The right wing of a survey drone needs an end piece that closes the tip and carries a fin. Positions are in mm in the wing's own frame: x outboard, y aft, z up from the chord plane.

- It fits between two 1 mm skins that end at x 1650. The trailing edge there is at y 609, and the wing is about 13 thick.
- The spar ends at x 1617.6.
- The fin's bracket has a foot from x 1621 to 1647 under the lower skin. Two 2.9 mm tapping screws come up through it at (1628, 540) and (1628, 562), and their tips reach z 2.5.
- Side load on the fin: 10 N, 120 mm below the wing, either way.
- Rain must stay out of the wing.
- Yearly need: 150.

Screws need depth to bite, and the wing is thin here. I make the rib a solid block of printed PA12 that fills the tip from x 1618, just clear of the spar, to x 1649.9. Solid nylon gives thread wherever a screw enters, and closes the wing's end as far aft as the block reaches.

The block follows the skins with 0.15 mm for adhesive. It stops at y 594, where the room between the skins has shrunk to 1 or 2 mm. That leaves a slot behind it, about 10 mm long and up to 2 mm high at the tip, which runs through into the wing, so the block alone does not keep rain out. I therefore fill the slot with the skins' own adhesive, from the block's rear face to where the skins meet, and from the open tip at least 10 mm inboard. A bead 4 mm thick is laid there on the lower skin just before the upper one goes on. Its section of 12.6 mm² is more than the slot's 11 mm² or so at the tip, so a little comes out there and is wiped flush, and any gap left would show. That takes about 0.13 ml a wing. The adhesive is no part of the block, so the model doesn't draw it.

The fin's 10 N at 120 mm makes 1.2 N m. Pushed inboard, the bracket tips about its inner edge, only 7 mm from the screws, so they share about 170 N. The 2.3 mm pilot holes give the screws 5 to 6 mm of nylon. The holes end at z 3.2, so they do not break through the top.

The model, in CadQuery:

```python
"""Right tip rib. Here x runs inboard, so the rib lies at negative x, from -1649.9 to -1618."""

import math
import cadquery as cq

JOINT, TIP = 550, 1650
ROWS = [
    (0, 0, 570, 80, 40, 15, 0.24, 0.15),  # x, leading edge, trailing edge (None: on TAIL_LINE), height over and under the chord, nose radius, slope of the upper and of the lower face at the tail
    (130, 8, 563, 77, 39, 14, 0.24, 0.15),
    (220, 22, 550, 72, 37, 13, 0.235, 0.145),
    (305, 42, 529, 64, 34, 12, 0.225, 0.135),
    (390, 67, 502, 54, 29, 10, 0.21, 0.12),
    (475, 92, 468, 42, 22, 8, 0.19, 0.105),
    (520, 106, 451, 35, 18, 7, 0.175, 0.095),
    (560, 118, 443, 31, 15, 6, 0.165, 0.088),
    (606, 132, None, 28, 13, 5, 0.15, 0.08),
    (780, 184, None, 24.5, 10.5, 4, 0.125, 0.065),
    (1000, 250, None, 20.5, 9, 3.5, 0.125, 0.065),
    (1252, 325, None, 17, 7.5, 3, 0.125, 0.065),
    (1338, 353, None, 15.5, 7, 3, 0.125, 0.065),
    (1424, 388, None, 14, 6.5, 3, 0.125, 0.065),
    (1511, 428, None, 12, 6, 2.8, 0.125, 0.065),
    (1597, 475, None, 9.5, 5.3, 2.6, 0.125, 0.065),
    (TIP, 509, None, 8, 4.8, 2.5, 0.125, 0.065),
]
TAIL_LINE = (606, 448), (TIP, 609)
TAIL_EDGE = 0.6  # half the thickness of the trailing edge
TAIL_FLAT, TAIL_TAPER = 74, 0.022  # the flat faces ahead of it: their width at the joint, and its loss a mm of span
CREST = 0.38  # where each section has its full height, as a share of its curved part
SKIN = 1.0
BOND = 0.1  # bond line under a skin
LINING = SKIN + BOND
TIP_RIB_X = 1618
FIN_ROOT = -7
BRACKET_SCREWS = ((1628, 540), (1628, 562))


def along(line, x):
    """The y of a straight line in plan at x."""
    (x0, y0), (x1, y1) = line
    return y0 + (y1 - y0) * (x - x0) / (x1 - x0)


def between(rows, x):
    """A row's values at any x, on curves that pass through the rows and never overshoot them."""
    i = min(sum(r[0] <= abs(x) for r in rows), len(rows) - 1) - 1
    rate = lambda j, c: (rows[j + 1][c] - rows[j][c]) / (rows[j + 1][0] - rows[j][0])

    def slope(j, c):
        a, b = rate(j - 1, c) if j else 0, rate(min(j, len(rows) - 2), c)
        return 2 * a * b / (a + b) if a * b > 0 else 0

    h = rows[i + 1][0] - rows[i][0]
    t = (abs(x) - rows[i][0]) / h
    return [(1 + 2 * t) * (1 - t) ** 2 * rows[i][c] + t * (1 - t) ** 2 * h * slope(i, c) + t * t * (3 - 2 * t) * rows[i + 1][c] + t * t * (t - 1) * h * slope(i + 1, c) for c in range(1, len(rows[0]))]


def station(x):
    return between([(*r[:2], r[2] or along(TAIL_LINE, r[0]), *r[3:]) for r in ROWS], x)


def height(x, y, side):
    """The aerofoil: how far its upper (side 1) or lower (-1) face lies from the chord. A round nose runs into a flat tail."""
    lead, trail, top, bottom, nose, top_slope, bottom_slope = station(x)
    peak, slope = (top, top_slope) if side > 0 else (bottom, bottom_slope)
    flat = TAIL_FLAT - max(abs(x) - JOINT, 0) * TAIL_TAPER
    run = trail - flat - lead
    v, w = 1 - max(y - lead, 0) / run, 1 - CREST
    if v <= 0:
        return TAIL_EDGE + slope * (trail - y)
    a = TAIL_EDGE + slope * flat
    b = a / 2 + slope * run
    n = math.sqrt(2 * nose * run) - a - b
    c = (peak / math.sqrt(CREST) - a - b * w - n * w**7) / (w**2 - w**7)
    return math.sqrt(1 - v) * (a + b * v + c * v**2 + (n - c) * v**7)


def rise(x, y, side):
    return (height(x, y + 1e-4, side) - height(x, y - 1e-4, side)) / 2e-4


def face_points(x, depth, side, steps=18):
    """Points along one face of a section, from behind its nose to its tail."""
    lead, trail, *_, top_slope, bottom_slope = station(x)
    end = trail - max(depth + 0.15 - TAIL_EDGE, 0) / (top_slope if side > 0 else bottom_slope)
    spots = [lead + (end - lead) * (k / steps) ** 2 for k in range(1, steps + 1)]
    return [cq.Vector(x, y, side * height(x, y, side)) - cq.Vector(0, -rise(x, y, side), side).normalized() * depth for y in spots]


def closed(points):
    return cq.Wire.assembleEdges([cq.Edge.makeSpline(points, parameters=list(range(len(points)))), cq.Edge.makeLine(points[-1], points[0])])


def section(x, depth):
    return closed([*face_points(x, depth, 1)[::-1], cq.Vector(x, station(x)[0] + depth, 0), *face_points(x, depth, -1)])


def wing(depth):
    """The wing outboard of the joint, depth under its outer face."""
    return cq.Workplane(obj=cq.Solid.makeLoft([section(x, depth) for x in range(JOINT - 25, TIP + 26, 25)]))


def make_left_tip_rib():
    slab = cq.Workplane("XY", origin=(TIP_RIB_X, -300, -300)).box(TIP - 0.1 - TIP_RIB_X, 594 + 300, 600, centered=False)
    screws = cq.Workplane("XY", origin=(0, 0, FIN_ROOT)).pushPoints(BRACKET_SCREWS).circle(2.3 / 2).extrude(10.2)
    return wing(LINING + 0.05).intersect(slab).cut(screws)  # the slot behind it is filled with adhesive as the upper skin goes on


part = make_left_tip_rib()

result = part.mirror("YZ")
```
